This plate fills the left end of a rope-hung painting robot's steel tube frame, y ±266 and z 42 to 856 (y from mid-depth toward the wall, z up from the floor); 12 a year. Outside it hang a hoist, pulling at most 2.8 kN, or 8.4 kN in a fall arrest, 29 mm out, on M12 bolts at y −193 and 69, z 481 and 630, sensors and plugs behind at y −93 to 49, z 509 to 646, and a fan on M8 bolts, put in from inside, at y −99.5 and 135.5, z 68 and 288. M6 screws hold end panels at y ±245, z 90, 180, 400 and 830 and a rope guide at y 98 and 124, z 350; glands are M20 × 1.5 at (−245,487) and M16 × 1.5 at (−245,454) and (−22,178); a deck meets it at z 500, up to y 100, and a bracket at y −105 to −45, z 310 to 360.

The plate is both a shear web for the frame and the hoist's mounting, so I weld it to the tubes on all four edges. Laser-cut S235, 4 mm thick, welds to them and needs no tooling.

The hoist goes on from outside, so its holes are 14.8 mm, to centre the collars of M12 weld nuts on the inner face. The fan's bolts come from inside through 9 mm holes. Panel, guide and gland threads are tapped straight into the plate.

A solid plate would weigh 532 × 814 × 4 mm × 7.85 g/cm³ = 13.6 kg. Seven windows take out about half. One clears the hoist's plugs, and the others lie between the bolt rows, the deck and the bracket. Their corners are rounded, 12 mm at the hoist and 20 mm elsewhere.

The rope's 29 mm offset bends the plate beside the hoist. I estimate 142 MPa in an arrest, against a yield of 235 MPa, still to be tested.

The part in CadQuery (millimetres):

```python
"""Left stirrup."""

import cadquery as cq

DEPTH = 620
HEIGHT = 900
SHEET = 2
SIDE = DEPTH / 2 - 2 * SHEET
TOP = HEIGHT - 2 * SHEET
HANDS = (-1, 1)  # left, right
CLEAR = {3: 3.4, 4: 4.5, 5: 5.5, 6: 6.6, 8: 9, 12: 13.5}  # clearance holes
TUBE = 40
SILL, HEAD = SHEET + TUBE, TOP - TUBE  # the clear opening
INNER_Y = SIDE - TUBE
STIRRUP = 4  # a web, welded to the frame on all four edges
STIRRUP_WINDOW_Y, STIRRUP_WINDOW_Z, WINDOW_R = (-210, 210), [(370, 430), (750, 840)], 20
SIDE_WINDOWS = {-1: [((-228, -45), (82, 274)), ((150, 228), (62, 335)), ((120, 230), (470, 715))], 1: [((-228, -155), (82, 274)), ((45, 228), (62, 335))]}
HOIST_WINDOW, FAN_WINDOW, FAN_WINDOW_Y = ((-116, 110), (-124, 95)), (120, 192), 45  # the sensors' plugs stand in the first
WELD_NUT_HOLE = {8: 10.5, 12: 14.8}
END_SCREW_Y, BAND_SCREW_Z, END_SCREW_Z = 245, 90, (180, 400, 830)
ISOLATOR_AT = (200, 600)
ISOLATOR_SCREWS = (92, 162)
ISOLATOR_ENTRY, ISOLATOR_ENTRIES = 25, [(175, 550), (225, 550)]
HOIST_Y, HOIST_Z = -62, 630  # the axis of the hoist's sheave, from which the places on the hoist count
HOIST_BOLTS = [(x, y) for x in (-131, 131) for y in (-149, 0)]
MOTOR_GLAND, LIMIT_GLAND = (183, -143), (183, -176)
TAIL_GUIDE_AT = (-232, -280)
TAIL_GUIDE_SCREW_X = (46, 72)
FAN_Y = {-1: 18, 1: -92}
FAN_Z = 178
FOOT_PITCH = 235
FOOT_BOLTS = 220
FAN_CABLE_Z = -40


def grid(size, about=(0, 0)):
    return [(about[0] + i * size[0] / 2, about[1] + j * size[1] / 2) for i in HANDS for j in HANDS]


def holes(d, places):
    """Round holes through the plate, as a tool."""
    return cq.Workplane("YZ").pushPoints(places).circle(d / 2).extrude(hand * STIRRUP)


def patch(x, y, r=0):
    """A rectangle as thick as the plate, from edge to edge."""
    body = (
        cq.Workplane("YZ")
        .center(sum(x) / 2, sum(y) / 2)
        .rect(abs(x[1] - x[0]), abs(y[1] - y[0]))
        .extrude(hand * STIRRUP)
    )
    return body.edges("|X").fillet(r) if r else body


def on_end(hand, places):
    """Places on a hoist, as y and z on that end of the body."""
    return [(HOIST_Y + hand * x, HOIST_Z + y) for x, y in places]


def foot_bolts(hand):
    return grid((FOOT_PITCH, FOOT_BOLTS), (FAN_Y[hand], FAN_Z))


def tail_guide_screws(hand):
    return on_end(hand, [(TAIL_GUIDE_AT[0] + x, TAIL_GUIDE_AT[1]) for x in TAIL_GUIDE_SCREW_X])


def end_glands(hand):
    """Thread and place of the glands for the hoist motor, the limit switch and the fan."""
    return list(zip((20, 16, 16), [*on_end(hand, [MOTOR_GLAND, LIMIT_GLAND]), (FAN_Y[hand] + FAN_CABLE_Z, FAN_Z)]))


BAND_SCREWS = [(s * END_SCREW_Y, BAND_SCREW_Z) for s in HANDS]
END_SCREWS = [(s * END_SCREW_Y, z) for s in HANDS for z in END_SCREW_Z]
hand = -1

plate = patch((-INNER_Y, INNER_Y), (SILL, HEAD))
for window in (*[(STIRRUP_WINDOW_Y, z) for z in STIRRUP_WINDOW_Z], *SIDE_WINDOWS[hand]):
    plate = plate.cut(patch(*window, WINDOW_R))
plate = plate.cut(patch(*zip(*on_end(hand, zip(*HOIST_WINDOW))), 12))
plate = plate.cut(
    cq.Workplane("YZ")
    .center(FAN_Y[hand] + FAN_WINDOW_Y, FAN_Z)
    .rect(*FAN_WINDOW)
    .extrude(hand * STIRRUP)
    .edges("|X")
    .fillet(WINDOW_R)
)
plate = (
    plate.cut(holes(WELD_NUT_HOLE[12], on_end(hand, HOIST_BOLTS)))
    .cut(holes(CLEAR[8], foot_bolts(hand)))
    .cut(holes(6, BAND_SCREWS + END_SCREWS + tail_guide_screws(hand)))  # M6
)
for thread, place in end_glands(hand):
    plate = plate.cut(holes(thread, [place]))
if hand > 0:
    plate = plate.cut(holes(ISOLATOR_ENTRY, ISOLATOR_ENTRIES))
    plate = plate.cut(holes(4, grid(ISOLATOR_SCREWS, ISOLATOR_AT)))  # M4

result = plate
```
